A pipette needs a piston that displaces at least 300 µL of air in a 25 mm stroke. It hangs from an acetal holder with a 3.95 mm socket, 10 mm deep; measured down from the holder's end face, a sliding lip seal grips it 81.2 mm below at the top of the travel, and at the bottom the cylinder, 4.3 mm across, ends 84.9 mm below. The seal drags with up to 7 N through 125,000 transfers a year, must never lose its grip, and is passed over the free end at assembly; the air may carry sample vapour, and 3,000 pistons are made yearly.

300 µL in 25 mm needs at least 3.91 mm of diameter. I take 4 mm, which gives 314 µL, leaves 0.15 mm all round in the cylinder and presses into the socket by 0.05 mm.

The length follows from the two ends of the travel. The piston is 94 mm long: 10 mm in the socket and 84 mm below it. At the top, full diameter still reaches 1.3 mm past the seal's lip. At the bottom, the tip stops 0.9 mm short of the cylinder's end.

The free end tapers to 2.9 mm over 1.5 mm, so it opens the seal without cutting it. The other end has a 0.3 mm chamfer for pressing in.

316 stainless withstands vapour. The ends are turned, and the pressed one is knurled; the rest is ground and polished, because the seal's wear depends on that surface.

CAD program (OpenSCAD, mm):

```openscad
// Piston. It stands on its free end, at z = 0; the holder's end face is at z = 84.

$fn = 96;

piston_d = 4;
piston_l = 94;
piston_lead = 1.5;
rod_chamfer = 0.3;

function lean(depth, angle) = depth * tan(angle);

r = piston_d / 2;

module piston() {
    rotate_extrude()
        polygon([
            [0, 0],
            [r - lean(piston_lead, 20), 0],
            [r, piston_lead],
            [r, piston_l - rod_chamfer],
            [r - rod_chamfer, piston_l],
            [0, piston_l]
        ]);
}

piston();
```
